Two 60 mm fans cool a finned heat sink in an electronics case, but they stand taller than its fins. Design the duct between them. Coordinates in mm: x from the case's left side, y forward from its rear, z up from the shelf.

- Fans: x 13 to 133.5, z 17 to 77, outlet faces at y 418, bores 57 mm. Upper fixing holes: x 18, 68, 78.5 and 128.5, z 72, for M3 screws with 6 mm washers. The fans hang on a baffle at y 443.
- Heat sink: end face y 404, top z 48, channels x 10.5 to 129.5, z 11 to 40. Parts on top reach y 403.
- Floor: z 11.
- Fans and duct are lowered together between case rims ending at x 11 and 184.

The fans reach 300 Pa when blocked. Air enters at up to 40 °C. We need 1,500 a year.

The air has only 14 mm between fans and sink in which to turn down into the channels, so the duct is a short hood: flange, roof, lip and two cheeks. It is laser cut from 1 mm galvanised steel and bent four times. Pressure hardly loads it: 300 Pa on a cheek of 38 × 53.5 mm is 0.6 N.

- **Flange:** it turns up against the fans and shares their four upper screws, whose heads stay outside the duct.
- **Roof:** its middle lies at z 67. The washers then clear the bend by 0.5 mm. In return the hood covers the top 9 mm of each fan bore.
- **Lip:** it drops to 0.5 mm above the sink and nearly closes the way over its top.
- **Cheeks:** they run beside the fans almost to the baffle and leave a leak path only 0.5 mm wide there. The left one starts at x 11.5 and so passes the rim.

The part in CadQuery (millimetres):

```python
"""Air guide."""

import cadquery as cq

T = 1                                       # sheet; every bend's inside radius is one thickness
MID, BEND = T / 2, 2 * T
BOTTOM = 10
FLOOR = BOTTOM + T
FLANGE = 11
CLEAR_D = 3.6
SEAM = 0.5
SINK_H = 37
SINK_Y = (100, 404)
SINK_TOP = FLOOR + SINK_H
FANS = [(43, 47), (103.5, 47)]
FAN_W = 60
FAN_T = 25
FAN_HOLES = 50
BAFFLE_Y = 443
GUIDE_X, GUIDE_Z = (FANS[0][0] - FAN_W / 2 - 1, FANS[1][0] + FAN_W / 2 + 1), 67


def grid(centre, dx, dy):
    """Screw places: the corners of a rectangle, or the ends of a line if one side is 0."""
    return sorted({(centre[0] + i * dx / 2, centre[1] + j * dy / 2) for i in (-1, 1) for j in (-1, 1)})


FAN_SCREWS = [p for fan in FANS for p in grid(fan, FAN_HOLES, FAN_HOLES)]
GUIDE_SCREWS = FAN_SCREWS[1::2]

face, end, (left, right), neck = BAFFLE_Y - FAN_T - MID, SINK_Y[1] + MID, GUIDE_X, GUIDE_Z - BEND
under, over = GUIDE_Z - MID, GUIDE_Z + MID  # the two sides of the top sheet

# Top sheet with the fan flange up and the end wall down
top = (
    cq.Workplane("YZ", origin=(left + BEND, 0, 0))
    .polyline([
        (face - MID, GUIDE_Z + FLANGE), (face + MID, GUIDE_Z + FLANGE),
        (face + MID, under), (end + MID, under),
        (end + MID, SINK_TOP + SEAM), (end - MID, SINK_TOP + SEAM),
        (end - MID, over), (face - MID, over),
    ])
    .close()
    .extrude(right - left - 2 * BEND)
)
for y, z, radius in [
    (face + MID, under, 2 * T), (face - MID, over, T),
    (end - MID, over, 2 * T), (end + MID, under, T),
]:
    corner = cq.selectors.NearestToPointSelector(((left + right) / 2, y, z))
    top = top.edges(corner).fillet(radius)

# Bends from the top sheet into the side walls
sides = (
    cq.Workplane("XZ", origin=(0, face - BEND, 0))
    .polyline([
        (left - MID, neck), (left - MID, over), (right + MID, over), (right + MID, neck),
        (right - MID, neck), (right - MID, under), (left + MID, under), (left + MID, neck),
    ])
    .close()
    .extrude(face - end - 2 * BEND)
    .edges("|Y").edges(">>Z[-2]").fillet(T)
    .edges("|Y").edges(">Z").fillet(2 * T)
)

guide = top.union(sides)
for x in GUIDE_X:
    wall = cq.Workplane("XY", origin=(x, end, FLOOR + SEAM)).box(
        T, BAFFLE_Y - SEAM - end, neck - FLOOR - SEAM, centered=(True, False, False)
    )
    guide = guide.union(wall)

screws = (
    cq.Workplane("XZ", origin=(0, face - MID, 0))
    .pushPoints(GUIDE_SCREWS)
    .circle(CLEAR_D / 2)
    .extrude(-T)
)

result = guide.cut(screws)
```
